- Closes the top of a drone's lithium battery and carries its handle, button and power socket. Datum: the centre of the case's top edge, Z upward.
- The case is 290 × 110 mm outside, with screw bosses in its long walls at X = ±110, Z = -9.
- The socket, 100 × 28 mm, is centred at Y = 92, outside the case, from Z = 2 to 23.5. It has M3 threads at X = ±44 in its top, and a release key of 30 × 14 mm between them that must be reached from above.
- The aircraft's plug rises under the socket to Z = 1.
- Four battery leads of 11 mm cross from the case to the socket at X = ±18 and ±34, Z = 12, and a data lead of 3 mm at X = 9, Z = 6.
- Handle screws of 4.2 mm at X = ±92, Y = 0; an M12 push button at Y = 34.
- The battery weighs 13 kg and is snatched up at 2 g: 255 N.
- Rain, spray and drops; the lid must not feed a fire.
- 40,000 a year.

The lid takes the battery's whole weight, from the handle to the case. I give it a skirt that reaches 18 mm down over the case, with four screws through its long sides. They are loaded across their shanks, at 255 / 4 = 64 N each, and rain runs off over the joint.

The top stands 26 mm above the case. That is just enough for the socket to hang from its underside, with the 2.5 mm wall above. Toward the aircraft's plug the lid grows a bay 116 mm wide over the socket. The bay's own walls stop at Z = 1, so the plug can come up from below. With no wall between the bay and the case, a gap of 110 × 23 mm between the case and the socket would let spray, fingers and loose metal in from below to the live cells. So the skirt runs on across the bay along the case's wall, from the top down to Z = -18. It is 2.5 mm thick at the top and 1.7 mm at its foot, because the mould's core draws out downward on both sides of it.

The leads cross this wall in a notch 84 mm wide up to Z = 20, which leaves 2 mm beside the outer leads and 2.5 mm above them. The notch is open at its foot, so it needs no slide in the mould, and the lid can come down over the leads. I ask the battery's designer for a grommet that fills it, 84 mm wide and 38 mm high, of flame-retardant silicone rubber. It is slit for the leads and grips the notch's edges in a groove above Z = 0. Below that the case stands only 0.6 to 0.8 mm inside this wall, too near for the groove's inner lip, so there the grommet lies flat against the case. Only with this grommet does the lid close the battery. An opening with 0.5 mm of play all round frees the release key.

Flame-retardant PC-ABS withstands knocks and goes out by itself. The mould needs no slides, because the four holes in the skirt are drilled afterwards in a jig.

CAD program (CadQuery, mm):

```python
"""Battery lid."""

from math import radians, tan
import cadquery as cq

WALL = 2.5  # moulded shells
DRAFT = 1.0
SHUT_OFF = 3  # the lean of an edge along which cavity and core shut on each other
BATTERY = (290, 110, 290)
LID_H = 26
PLUG_Y = 92


def panel(length, width, radius):
    return cq.Sketch().rect(length, width).vertices().fillet(radius)


LID_SKIRT = 18
LID_SCREWS = (-110, 110)
HANDLE_X = 92
SOCKET_SCREW = 44
BUTTON_Y = 34
RELEASE = (30, 14)
LEAD_NOTCH = (84, 20)  # its width at the foot, and the height of its top


def lid_body(inset):
    """Drawn from the top of the case."""
    a, b = BATTERY[0] / 2 + 3.2 - inset, BATTERY[1] / 2 + 2.9 - inset
    height = LID_SKIRT + LID_H - inset
    body = (
        cq.Workplane("XY", origin=(0, 0, -LID_SKIRT))
        .placeSketch(panel(2 * a, 2 * b, 8 - inset))
        .extrude(height, taper=DRAFT)
        .faces(">Z").edges().fillet(6 - inset)
    )
    length = PLUG_Y + 20 - inset
    plug = (
        cq.Workplane("XY", origin=(0, length / 2, -LID_SKIRT))
        .placeSketch(panel(2 * (58 - inset), length, 7 - inset))
        .extrude(height, taper=DRAFT)
        .faces(">Z").edges().fillet(4 - inset)
    )
    return body.union(plug)


def lid_notch():
    y0, y1 = BATTERY[1] / 2 + 3.2, 150
    return (
        cq.Workplane("XY", origin=(0, (y0 + y1) / 2, -LID_SKIRT))
        .rect(140, y1 - y0)
        .extrude(LID_SKIRT + 1, taper=SHUT_OFF)
    )


def bay_wall():
    """Carries the skirt on between the bay and the case. A slit rubber grommet fills its notch round the leads."""
    face = BATTERY[1] / 2 + 2.9
    lean = (LID_H + LID_SKIRT) * tan(radians(0.5))
    wall = (
        cq.Workplane("YZ")
        .polyline([
            (face - WALL, LID_H),
            (face, LID_H),
            (face - lean, -LID_SKIRT),
            (face - WALL + lean, -LID_SKIRT),
        ])
        .close()
        .extrude(60, both=True)
    )
    notch = (
        cq.Workplane("XY", origin=(0, face, -LID_SKIRT))
        .rect(LEAD_NOTCH[0], 20)
        .extrude(LEAD_NOTCH[1] + LID_SKIRT, taper=DRAFT)
    )
    return wall.cut(notch)


def lid_moulding():
    lid = lid_body(0).cut(lid_body(WALL).cut(bay_wall())).cut(lid_notch())
    top = cq.Workplane("XY", origin=(0, 0, LID_H))
    handle = top.pushPoints([(-HANDLE_X, 0), (HANDLE_X, 0)]).circle(4.5 / 2).extrude(-WALL)
    socket = top.pushPoints([(-SOCKET_SCREW, PLUG_Y), (SOCKET_SCREW, PLUG_Y)]).circle(3.4 / 2).extrude(-WALL)
    button = top.center(0, BUTTON_Y).circle(12.2 / 2).extrude(-WALL)
    release = (
        cq.Workplane("XY", origin=(0, PLUG_Y, LID_H))
        .placeSketch(panel(RELEASE[0] + 1, RELEASE[1] + 1, 3.5))
        .extrude(-WALL)
    )
    return lid.cut(handle).cut(socket).cut(button).cut(release)


# the screw holes run through both sides of the skirt
lid_holes = (
    cq.Workplane("XZ")
    .pushPoints([(x, -LID_SKIRT / 2) for x in LID_SCREWS])
    .circle(4.5 / 2)
    .extrude(BATTERY[1] / 2 + 5, both=True)
)

result = lid_moulding().cut(lid_holes)
```
